Six slender links join the arms of a delta robot to its moving platform. Design the link's middle piece; its end fittings exist.

Positions in mm, along the link from the upper ball's centre.

- The lower ball's centre is at 350.
- Each fitting has a round socket, 5.6 bore and 13 deep, with its floor 11 from its ball's centre. A bonding jig sets the 350, so the piece must not touch both floors.
- At 65 and 285, collars of 5.6 bore are held by 2 mm cross pins. Springs pull there with 15 N each, sideways and square to the pins.
- Sideways bow at the collars: at most 1.5.
- Axial load: 60 N, push or pull.
- It is accelerated at 1 g all day, so mass counts.
- Dry room; 180 a year.

Bow, not strength, picks the material. A 5.5 × 1 mm stainless tube has a second moment of 37.5 mm⁴. Two pulls of 15 N, 65 mm from the ball centres, bow it 1.15 mm at the collars. An aluminium tube of the same size would bow 3.2 mm.

Bending gives 15 × 65/13.7 = 71 MPa and the axial load 4 MPa more. Buckling would need about 580 N, against 60 N. The tube weighs 37 g.

It is sawn to 327 mm, which leaves 0.5 mm free at each socket floor, so the saw cut doesn't affect the link's length. The 0.1 mm of play in the sockets is room for adhesive. Two 2.1 mm cross holes take the collars' pins. They lie in the neutral plane of the springs' bending, where they cost little strength.

The part in CadQuery (millimetres):

```python
"""Rod. It hangs along -z from the elbow ball's centre."""

import cadquery as cq

ROD = 350
ROD_D = 5.5
ROD_WALL = 1
ROD_END_REACH = 24
SOCKET_DEPTH = 13
END_ROOM = 0.5  # a sawn tube ends short of its socket's floor, so that the bonding jig sets the link's length
ROD_START = ROD_END_REACH - SOCKET_DEPTH + END_ROOM
TIE_AT = 65
TIE_PIN = 2

tie_holes = (
    cq.Workplane("YZ")
    .pushPoints([(0, -z) for z in (TIE_AT, ROD - TIE_AT)])
    .circle((TIE_PIN + 0.1) / 2)
    .extrude(ROD_D, both=True)
)

rod = (
    cq.Workplane("XY")
    .workplane(offset=-ROD_START)
    .circle(ROD_D / 2)
    .circle(ROD_D / 2 - ROD_WALL)
    .extrude(2 * ROD_START - ROD)
    .cut(tie_holes)
)

result = rod
```
